- Job: when a vehicle lift's platform slides home, this part on the fixed base guides the platform's arm sideways and carries its front end over bumps. One on each side.
- Datum: outer wall of the base's steel rail, 4 mm below the rail's top, where the flat wall starts. Lengths run inward from a wheel axle's centre.
- Arm: slides along the rail, its inner face 53.5 mm from the wall. It may arrive 13 mm too close and must end within 2 mm.
- Fork on the arm: 10 mm thick, fills 43.5 to 53.5 mm from the wall. Its slot is 6.5 mm high, centred 2.5 mm below datum. Parked, the slot runs from -4 to 61 mm, then flares until 96 mm.
- Axle head on the wall: 24 mm across, 27.5 mm below datum.
- Load: 1,500 N down from the fork.
- Damp and road salt.
- 3,000 a year.

The fork needs a flat blade well out from the wall, and the wall needs a long seam. One bent angle gives both: a 40 mm leg welded to the rail, and a flange reaching 52 mm, which leaves the arm 1.5 mm of side play.

The sheet is 5 mm, so the 6.5 mm slot has 0.75 mm above and below. With the load at the flange's very edge, the bend sees 1,500 x 49.5 mm on 60 x 5² / 6 = 250 mm³, or 297 MPa. That calls for S355, in the cold-forming grade S355MC, bent to an inside radius of 7.5 mm.

Both outer corners are cut back 12 mm over 24 mm. With the side play they catch an arm that comes in 13.5 mm too close. Cutting both ends alike makes one part fit either side of the base. It is 60 mm long and clears the axle head. It is laser cut, bent, welded on and powder coated with the base.

CAD program (CadQuery, mm):

```python
"""Lock tongue. Its edge guides the platform's arm sideways, and the arm's fork grips it when stowed; origin on the rail's wall, 4 mm below the rail's top and halfway along the tongue, which is 50 mm inward from the axle's centre."""

import cadquery as cq

RAIL_X = 154
RAIL_W = 30
RAIL_OUT = RAIL_X + RAIL_W
TONGUE_L = 60
TONGUE_T = 5
TONGUE_PLAY = 1.5
ARM_X = 252.5
ARM = 30
ARM_IN = ARM_X - ARM / 2

t, reach, lead_in = TONGUE_T, ARM_IN - TONGUE_PLAY - RAIL_OUT, (12, 24)
r = 1.5 * t

p = (
    cq.Workplane("XZ")
    .polyline([(0, -40), (0, 0), (reach, 0), (reach, -t), (t, -t), (t, -40)])
    .close()
    .extrude(TONGUE_L / 2, both=True)
)
p = p.edges(cq.selectors.NearestToPointSelector((0, 0, 0))).fillet(r + t)
p = p.edges(cq.selectors.NearestToPointSelector((t, 0, -t))).fillet(r)

corner = (
    cq.Workplane("XY")
    .polyline([(reach, -TONGUE_L / 2), (reach, lead_in[1] - TONGUE_L / 2), (reach - lead_in[0], -TONGUE_L / 2)])
    .close()
    .extrude(-t)
)

result = p.cut(corner).cut(corner.mirror("XZ"))
```
